- Job: close the deck of a benchtop gluing machine to the left of its table guide, over the electrics. It comes off for service.
- Datum: the machine's middle plane, and the deck's top.
- Sides: the guide's wall ends 49 mm from the middle; the side rail begins at 203 mm. The rail's top is level with the deck; the guide's wall stands 10 mm higher.
- Above: the table's saddle runs 11 mm over the deck, out to 70.5 mm from the middle.
- Ends: two upright plates, 492 mm apart. Each has 4.5 mm holes at 53.7 and 198 mm from the middle, 8 mm below the deck.
- Room below: 20 mm, then cables.
- Load: a 0.5 kg hand control lies on it, and a hand may lean with 50 N at mid-length.
- Surroundings: indoors, glue drips, wiping.
- Number: 300 a year.

The plank must span 492 mm, carry a hand and lift out, with threads only at its ends. An extrusion in 6063-T6 gives all of that in one section: a 3 mm skin on two edge ribs, each 8.5 wide and 12 mm deep overall. It needs sawing, tapping and one milled edge.

The ribs lie where the end plates have their holes, so each takes an M4 thread, 12 mm deep, at both ends. Counting the ribs alone, I = 2 x 8.5 x 12³ / 12 = 2,450 mm⁴, and 50 N in the middle bends them about 0.7 mm. The skin makes it stiffer.

The opening between the guide and the side rail is 154 mm wide. A plank used as extruded, at 153.3 mm, would have only 0.7 mm to spare: at this width it can come out 1 mm wider, and then it doesn't go in. So the die makes it 154.5 mm wide, with the 1.5 mm more at the outer edge, and that edge is milled to a width of 153 +0/-0.2 mm. That leaves 0.2 mm at the guide and 0.8 to 1 mm at the side rail. A length of 492 mm between plates 492 mm apart would leave no gap, so it is sawn to 491.6 ± 0.2 mm.

The ribs are deeper than the 11 mm under the saddle, so the plank doesn't lift straight out. Its outer edge comes up first, then it slides outward past the saddle, and goes up and forward over the front plate. At 153 mm wide it measures 153.5 mm from corner to corner, and swings in the 154 mm opening. Six shallow grooves, 0.5 mm deep, run along the top. Between the ribs the underside is open, which leaves the cables more room.

The model, in CadQuery, has the milled width of 153 mm and the sawn length of 491.6 mm:

```python
"""Left plank, drawn to the right of the machine's middle plane, x = 0; half a turn about an upright line brings it to the left. The deck's top is z = 122."""

import math
import cadquery as cq

PITCH = {3: 0.5, 4: 0.7, 5: 0.8, 6: 1.0}
BASE_W, BASE_L, DECK = 460, 492, 122
SIDE_W = 27
PLANK_IN, PLANK_OUT, PLANK_SKIN, PLANK_RIB = 49.2, BASE_W / 2 - SIDE_W - 0.8, 3, 12  # the outer edge is milled: the die leaves 1.5 more there
PLANK_L, PLANK_REAR = BASE_L - 0.4, BASE_L - 0.2  # sawn short, for a gap of 0.2 at either end
PLANK_GROOVES = (78, 87, 129, 153, 170, 196)
PLANK_PORT_X, PLANK_PORT_Z = (PLANK_IN + 4.5, PLANK_OUT - 4.2), DECK - 8  # in line with the end plates' holes


def tap(m, depth):
    """A blind metric thread down from the face; it is drilled three pitches deeper, and ends in the drill's point."""
    thread, core, end = m / 2, (m - PITCH[m]) / 2, depth + 3 * PITCH[m]
    half = [(0, 0), (thread, 0), (thread, -depth), (core, -depth), (core, -end), (0, -end - core * math.tan(math.radians(20)))]
    return cq.Workplane("XY").polyline(half).close().revolve(360, (0, 0), (0, 1))


PORT_DEPTH = {3: 9, 4: 12, 5: 14}


def plank_section():
    """The section where it is drawn, right of the middle, as seen from the front: a grooved skin on two ribs."""
    under, low = DECK - PLANK_SKIN, DECK - PLANK_RIB
    grooves = [p for x in PLANK_GROOVES[::-1] for p in ((x + 1.5, DECK), (x + 1, DECK - 0.5), (x - 1, DECK - 0.5), (x - 1.5, DECK))]
    outline = [(PLANK_IN, DECK), (PLANK_IN, low), (PLANK_IN + 8.5, low), (PLANK_IN + 8.5, under), (PLANK_OUT - 8.5, under), (PLANK_OUT - 8.5, low), (PLANK_OUT, low), (PLANK_OUT, DECK), *grooves]
    return outline


# the ribs' inner corners, then their outer feet, then the deck's long edges
inside = cq.selectors.BoxSelector(
    (PLANK_IN + 8, -1, DECK - PLANK_RIB - 1),
    (PLANK_OUT - 8, BASE_L + 1, DECK - PLANK_SKIN + 1),
)
plank = (
    cq.Workplane("XZ", origin=(0, PLANK_REAR, 0))
    .polyline(plank_section())
    .close()
    .extrude(PLANK_L)
    .edges("|Y")
    .edges(inside)
    .fillet(2)
    .edges("|Y and <Z and (<X or >X)")
    .fillet(1)
    .edges("|Y and >Z and (<X or >X)")
    .fillet(0.5)
)

# tapped ports at both ends of each rib
for x in PLANK_PORT_X:
    port = tap(4, PORT_DEPTH[4]).translate((x, PLANK_REAR, PLANK_PORT_Z))
    plank = plank.cut(port).cut(port.mirror("XZ", (0, BASE_L / 2, 0)))

result = plank
```
